The front of a quadcopter's plastic cover needs something solid to screw into. This part lies across the deck, inside the cover, and provides it. Heights are from its underside, x from the middle, in mm.

- Deck: two M2 screws come up at x ±3, through 1.5 of sheet. The deck can be grooved to locate the part.
- Cover: the inner faces stand 23.7 apart. One M2 x 5 screw enters from each side; its head seats at x ±13.5, height 2.5, and it slopes down inward by 5° so that a driver clears the arm.
- A camera swings down to height 5 just in front.
- A circuit board begins 7 behind the centre line.
- Load: it helps to hold the cover when the craft, 2.24 N, lies upside down. The cover comes off often.

Quantity: 2,000 a year.

Four small threads, two of them used again and again, call for metal. I saw the part from 5 x 4 mm flat bar in 6061 aluminium, then drill and tap it in a jig. Only the length is cut, and the bar's own faces serve as they are.

At 23.5 mm long it leaves about 0.1 mm at each end, so the screws draw the cover onto the bar without bending it in. A height of 4 mm stays 1 mm under the camera.

The end holes follow the 5° slope and run 5 mm deep. The screw loses 1.75 mm before it reaches the bar, so about 3.2 mm of thread engages. About 0.6 mm of metal remains above the hole at the end face, enough for these light loads.

The two upright holes go right through at x ±3. Nearly 3 mm of metal separates them from the end holes, so the screws can't meet.

The model, in build123d:

```python
"""Nose bar. Screwed across the main plate; the canopy's nose screws go into its ends."""

from math import radians, tan
from build123d import *

M2 = 2
SEAT_DEPTH = 0.5
SEAT_X = 13.5  # flat seats on the cover for the nose screws' heads
NOSE_BAR_Y, NOSE_BAR_L, NOSE_BAR_W, NOSE_BAR_H = -39, 23.5, 5, 4
NOSE_BAR_SCREWS, NOSE_BAR_THREAD = 6, 5
NOSE_SCREW_Z = 2
NOSE_SCREW_RISE = 5  # degrees: a straight driver passes over the front arm
UP = (Align.CENTER, Align.CENTER, Align.MIN)
NOSE_PLACES = [(side * NOSE_BAR_SCREWS / 2, NOSE_BAR_Y) for side in (1, -1)]
NOSE_SCREW_AXES = [Plane((side * SEAT_X, NOSE_BAR_Y, NOSE_SCREW_Z), z_dir=(side, 0, tan(radians(NOSE_SCREW_RISE)))) for side in (1, -1)]  # z from the deck
NOSE_BAR_SEAT = Pos(0, NOSE_BAR_Y, -SEAT_DEPTH)

with BuildPart() as bar:
    Box(NOSE_BAR_L, NOSE_BAR_W, NOSE_BAR_H, align=UP)
    with Locations(*[(x, 0) for x, _ in NOSE_PLACES]):
        Hole(M2 / 2)
    with Locations(*[NOSE_BAR_SEAT.inverse() * axis.location for axis in NOSE_SCREW_AXES]):
        Hole(M2 / 2, SEAT_X - NOSE_BAR_L / 2 + NOSE_BAR_THREAD)

result = bar.part
```
